- Closes the top of a welding robot's pedestal and carries the robot's base.
- Datum: the plate's centre, on its upper face.
- Below: a 250 mm square steel column with 8 mm walls, centred.
- Above: a base flange 336 mm square with cut corners. Eight M12 × 40 screws pass through 20.5 mm of it, at (±124, ±148) and (±148, ±124).
- Two 10 × 26 mm dowels at (0, ±154) locate the base and must stand 11 mm proud.
- Load: 2,100 N m of overturning moment in an emergency stop.
- Indoors, in weld spatter and dust.
- 150 a year.

The plate has to take threads and a weld, so I use S235, 20 mm thick in the finished part. It is cut from thicker plate, because welding pulls it out of flat and the top is faced afterwards. The holes are made after welding too, so the base's pattern stays true.

The screws reach 40 − 20.5 = 19.5 mm into the plate, so M12 threads right through 20 mm hold them without nuts underneath. With the arm over a corner, the most loaded screw lies 192 mm out and sees 2,100 × 0.192 / (4 × 0.148² + 4 × 0.124²) ≈ 2.7 kN, which is little for M12. Every thread lies at least 17 mm clear of the column's outer face, which leaves room for the weld.

The dowel holes are reamed to 9.98 mm for a press fit and are 15 mm deep, which leaves 11 mm of each dowel standing. The outline is 340 mm square with 45 mm corners, just larger than the base flange.

The part in OpenSCAD (millimetres):

```openscad
// Pedestal top. The origin is the centre of the underside; the brief's datum, on the upper face, is at z = 20.

$fn = 96;

PRESS = 0.02;
DRILL_POINT = 140;
eps = 1;

function corners(x, y) = [[x, y], [-x, y], [-x, -y], [x, -y]];

PLATE = 20;
TOP_SIDE = 340;
TOP_RADIUS = 45;
BASE_POINTS = concat(corners(124, 148), corners(148, 124));
BASE_THREAD = 12;
BASE_DOWEL = 10;
BASE_DOWELS = [[0, 154], [0, -154]];  // the base sits on them with a hole and a slot
DOWEL_DEPTH = 15;

// A reamed hole, down from z = 0, with the drilled hole and its point below.
module reamed_hole(d, depth) {
    drill = round((d - 0.2) * 10) / 10;
    drilled_depth = depth + 1;  // how deep the drill's full diameter goes
    rotate_extrude()
        polygon([
            [0, eps],
            [d / 2, eps],
            [d / 2, -depth],
            [drill / 2, -depth],
            [drill / 2, -drilled_depth],
            [0, -drilled_depth - drill / 2 / tan(DRILL_POINT / 2)]
        ]);
}

module top_outline() {
    offset(r = TOP_RADIUS, $fn = 240)
        square(TOP_SIDE - 2 * TOP_RADIUS, center = true);
}

difference() {
    linear_extrude(PLATE)
        top_outline();

    // tapped through
    for (at = BASE_POINTS)
        translate([at[0], at[1], -eps])
            cylinder(d = BASE_THREAD, h = PLATE + 2 * eps);

    for (at = BASE_DOWELS)
        translate([at[0], at[1], PLATE])
            reamed_hole(BASE_DOWEL - PRESS, DOWEL_DEPTH);
}
```
